The turret of a hand-guided lifting arm has two upright cheeks on a flat floor. We need the piece that closes them at the rear and carries the valve cabinet.

- The cheeks are 238 mm apart inside and 595 high; their rear edges lean forward by 4°. All are weldable steel.
- Datum: the middle of the cabinet's back, 380 up the slope from the floor; across to the right as seen from behind, then up.
- The cabinet is held by four M8 × 16 screws driven from inside it, through 7.5 mm of its own material, at (±95, −110) and (±95, 172).
- Hoses pass through 32 mm grommet holes in the cabinet at (−66, −160), (72, 80) and (75, −155).
- The full cabinet weighs about 15 kg. A 50 N sideways push at 3.1 m twists the turret with 155 Nm.
- Indoor use; 40 a year.

The piece has to tie two cheeks together and offer threads to screws that arrive from one side only. One flat plate does both. It is laser-cut from 10 mm S355, 238 × 590. That is the full gap, so the welding jig clamps the cheeks against its edges; it ends just below their tops. Welded to both cheeks and the floor, it makes the turret a U-shaped section. That is still open at the front, and adds only about a third to the stiffness against the 155 Nm twist. The 15 mm cheeks take most of that edgewise, as 155 / 0.253 ≈ 610 N forward on one and back on the other. What the plate stops is sideways sway, in which two separate cheeks would bend across their thickness.

The four M8 holes are tapped right through. The screws leave 16 − 7.5 = 8.5 mm in the thread, about one diameter, and do not come out at the front. No nut has to be held between the cheeks.

The three 32 mm hose holes match the cabinet's, so one grommet can line each pair. The nearest one leaves 28 mm of plate to the edge. The lean comes from how the plate is set in the welding jig, so it needs no bend.

CAD program (OpenSCAD, mm):

```openscad
// Turret back, lying on its front face: x across and y up from the datum, which is on the cabinet's side, at z = BACK_T.

$fn = 96;

CHEEK_IN = 119;
BACK_T = 10;
BACK_L = 590;
CABINET_PLATE_BOLTS = [for (u = [-95, 95], v = [-110, 172]) [u, v]];
CABINET_UP = 380;
CABINET_WAYS = [[-66, -160], [72, 80], [75, -155]];  // ram, arm, feed: hose holes through to the turret
CABINET_WAY_D = 32;
PLATE_BOLT_D = 8;

module holes(d, places) {
    for (p = places)
        translate(p)
            circle(d = d);
}

linear_extrude(BACK_T)
    difference() {
        translate([-CHEEK_IN, -CABINET_UP])
            square([2 * CHEEK_IN, BACK_L]);
        holes(CABINET_WAY_D, CABINET_WAYS);
        holes(PLATE_BOLT_D, CABINET_PLATE_BOLTS);
    }
```
